Three robot joints have a brake whose toothed steel wheel must slip if it is caught at speed. A pair of these parts grips each wheel from both sides and turns with the motor shaft. The shaft is 14.46 mm round with two flats 13.3 mm apart. The parts must slide along it as the springs settle.

The wheel is ground, with a 14.5 mm bore. Disc springs 21 mm across press the stack with 215 N in two of the joints and 130 N in the third. The stronger ones should slip at 0.7 to 0.8 N m. A 4 mm locking pin, thicker than the wheel, drops between the teeth to 10.8 mm from the shaft's axis, and must not touch these parts. Build 6,000 a year.

Slip torque comes from the rubbing face, so I settle that first. The outside is 21 mm across, which matches the springs and stays 0.3 mm short of the locking pin's tip. With the bore, the mean rubbing radius is about 8.9 mm. At a friction of 0.2 on two faces, 215 × 0.2 × 2 × 0.0089 = 0.77 N m, inside the range. The 130 N springs give 0.46 N m. The face pressure is about 215 / 180 = 1.2 MPa.

Phosphor bronze runs against ground steel without seizing. A flat blank with one keyed hole suits laser cutting from 0.8 mm sheet, followed by deburring, because a burr would lift the plate off the wheel.

The hole is 14.6 mm round with flats 13.6 mm apart, so the plate slides freely yet can't turn on the shaft. Both sides of the wheel use the same plate, and it can go on either way up.

CAD program (CadQuery, mm):

```python
"""Clutch plate."""

import cadquery as cq

HUB_SEAT = 14.5
HUB_FLATS = 13.5
CLUTCH_R = 10.5
CLUTCH_THICK = 0.8


def flatted(z0, z1, play=0.0):
    """The rotor shaft's hub seat with its two flats."""
    plane = cq.Workplane("XY", origin=(0, 0, z0))
    flats = plane.rect(HUB_FLATS + 2 * play, 2 * HUB_SEAT).extrude(z1 - z0)
    return plane.circle(HUB_SEAT / 2 + play).extrude(z1 - z0).intersect(flats)


result = (
    cq.Workplane("XY")
    .circle(CLUTCH_R)
    .extrude(CLUTCH_THICK)
    .cut(flatted(0, CLUTCH_THICK, 0.05))
)
```
